- A lift's pull rod turns a shaft through a pin. A thick lever holds one end of that pin; this part holds the other.
- Datum: the shaft's end face, measured inward, and the shaft's axis.
- Shaft seat: 36 mm diameter, with a 3 mm bevel at the end face.
- Pin: 20 mm diameter, 70 mm from the shaft's axis. Its tip is level with the end face and has a 1 mm chamfer.
- Neighbours: the rod's face lies 8 mm inward; a chassis rail stands 2 mm outside the end face.
- Load: this end takes 3.3 kN of the rod's pull, and 5.0 kN at the motor's current limit, square to the arm at mid-stroke.
- The arm swings 25.4° each way with the shaft.
- Yearly need: 1,000.

Only 8 mm lie between the rod and the shaft's end. A 6 mm plate flush with that end leaves 2 mm to the rod and 2 mm to the rail. It is S355, laser-cut, and welded into the shaft's bevel, where the weld can be dressed flush.

The pin bears on 5 mm of the thickness, because its tip is chamfered: 5,000 / (20 × 5) = 50 MPa at the current limit.

The outline tapers from a 29 mm radius round the shaft to 17 mm round the pin, as the bending does. Just outside the shaft, 20 mm from its axis, the arm is 52 mm wide: 5,000 × 50 / (6 × 52² / 6) = 92 MPa.

The pin's hole is reamed after welding, in line with the one in the thick lever, so that the pin enters both.

The model, in OpenSCAD:

```openscad
// Fork arm. Carries the far end of the connecting rod's pin. Its weld fills the bevel at the tube's end, and is dressed flush.

$fn = 192;

BOSS_D = 36;
PIN_D = 20;
ARM = 70;
ARM_HUB = 29;
ARM_EYE = 17;
FORK_T = 6;
eps = 0.01;

// The outline round two eyes of these radii, the second on +x.
module eyes(first, second, length) {
    hull() {
        circle(first);
        translate([length, 0]) circle(second);
    }
}

// Holes through the piece, from z = 0 to its thickness.
module holes(spots, d, thickness) {
    for (spot = spots)
        translate([spot[0], spot[1], -eps])
            cylinder(d = d, h = thickness + 2 * eps);
}

difference() {
    linear_extrude(FORK_T) eyes(ARM_HUB, ARM_EYE, ARM);
    holes([[0, 0]], BOSS_D + 0.2, FORK_T);
    holes([[ARM, 0]], PIN_D, FORK_T);
}
```
